Six hundred badges a year go on the ear cups of an indoor toy robot, two to each, and their colour tells one owner's robot from another's. Each badge is a star, glued to the centre of a round flat 22 mm across, in a matching recess 0.4 mm deep; children handle it, and it carries no load beyond their fingers.

The colour has to change without touching the ear cup, so the badge is its own small PLA print in whatever filament the owner's colour calls for. It prints solid, back on the bed, which gives the glue a flat face.

Five points with a waist radius of 4.3 mm read clearly as a star at this size. The tips are drawn at 10.2 mm and rounded to 0.5 mm, which brings them in to about 9.3 mm. That leaves a rim on the 22 mm flat and no sharp points for fingers.

At 1.6 mm thick, the star sits 0.4 mm in the recess and stands 1.2 mm proud, enough to be seen from the side. A 0.3 mm chamfer breaks the front edge.

The model, in CadQuery:

```python
"""Star."""

import math

import cadquery as cq

BREAK = 0.3
STAR_R = 10.2
STAR_WAIST = 4.3
STAR_TIP = 0.5
STAR_T = 1.6


def toothed(count, tip, root):
    """A ring of pointed teeth, the first on +x."""
    corners = [
        (
            (tip, root)[k % 2] * math.cos(math.pi * k / count),
            (tip, root)[k % 2] * math.sin(math.pi * k / count),
        )
        for k in range(2 * count)
    ]
    return cq.Workplane("XY").polyline(corners).close()


star = (
    toothed(5, STAR_R, STAR_WAIST)
    .extrude(STAR_T)
    .rotate((0, 0, 0), (0, 0, 1), 90)
    .edges("|Z")
    .filter(lambda e: math.hypot(e.Center().x, e.Center().y) > (STAR_R + STAR_WAIST) / 2)
    .fillet(STAR_TIP)
    .faces(">Z")
    .edges()
    .chamfer(BREAK)
)

result = star
```
